Two door leaves, one above the other in the same plane, slide up and down at the opening of a storage machine, and each side needs a guide that also holds the rope pulley and the end stops. Sideways from the opening's edge, back from the rear faces of two crossbars and up from midway between them, the leaves' plastic sliders end 40 mm out, lie 5 to 25 mm back and travel between -681 and +633 mm; the crossbars have an M5 thread each, 60 mm out at heights of -371 and +371 mm. The pulley's axle is 17 mm out at +715 mm, and 24 mm rubber stops sit just beyond both ends of travel; forces are those of a hand, goods pass 43 mm back, and 240 guides are needed a year.

The section is the same all the way, so an aluminium extrusion gives channel and fixing fin in one piece, straight over 1,460 mm. Folded sheet would have to double back to form the fin.

The slot is 21 mm wide for the 20 mm sliders, half a millimetre each side, and its web stands 1 mm beyond their ends. The front wall is 4.5 mm thick, which sets the sliders at their distance behind the crossbars. It runs on past the web as a fin for the two screws. Back wall and web are 3 mm, and the whole is 28.5 mm deep, clear of the goods.

Pulley and stops hang on screws through both walls of the channel, in 6.2 mm holes. Every hole is repeated at the same distance below the middle, so one drilled part, turned end for end, serves both sides. The fin's holes are 6.6 mm for M5, to let the guides be set parallel.

CAD program (CadQuery, mm):

```python
"""Door guide. An extruded channel with a fin; y is measured back from the crossbars, x outward from its mouth, which lies 2 mm out from the opening's edge. Both ends are drilled alike, so that it serves both sides."""

import cadquery as cq

COUNTER_Z = 800
JAMB_DEPTH = 41
TOP_T = 2
HEADER_Z = 1500
BAR_H = 80
COUNTER_BAR_Z = COUNTER_Z - TOP_T - BAR_H / 2
LEAF_X, LEAF_H, LEAF_T, LEAF_Y, LEAF_OPEN_Z = 1380, 352, 20, 46, 1410
SLIDER_W = 20
DOOR_GUIDE_Z, DOOR_GUIDE_LEN, DOOR_GUIDE_X, DOOR_SCREW_X = (COUNTER_BAR_Z + HEADER_Z) / 2, 1460, 1362, 1420
PULLEY_X = 1377
PULLEY_RISE = 715
BUFFER_X = 1374
BUFFER_D = 24
BUFFER_Z = LEAF_OPEN_Z + LEAF_H + BUFFER_D / 2, COUNTER_Z - LEAF_H - BUFFER_D / 2

front, back, web = LEAF_Y - JAMB_DEPTH - 0.5, LEAF_Y + LEAF_T - JAMB_DEPTH + 0.5, LEAF_X + SLIDER_W + 1 - DOOR_GUIDE_X
fin = DOOR_SCREW_X - DOOR_GUIDE_X
sleeves = [(PULLEY_X, PULLEY_RISE)] + [(BUFFER_X, z - DOOR_GUIDE_Z) for z in BUFFER_Z]

result = (
    cq.Workplane("XY")
    .polyline([(0, 0), (fin + 12, 0), (fin + 12, front), (web + 3, front), (web + 3, back + 3), (0, back + 3), (0, back), (web, back), (web, front), (0, front)])
    .close()
    .extrude(DOOR_GUIDE_LEN / 2, both=True)
    .edges("|Z")
    .fillet(0.5)
    .copyWorkplane(cq.Workplane("XZ"))
    .pushPoints([(fin, k * (HEADER_Z - DOOR_GUIDE_Z)) for k in (-1, 1)])
    .hole(6.6)
    .pushPoints([(x - DOOR_GUIDE_X, k * z) for x, z in sleeves for k in (-1, 1)])
    .hole(6.2)
)
```
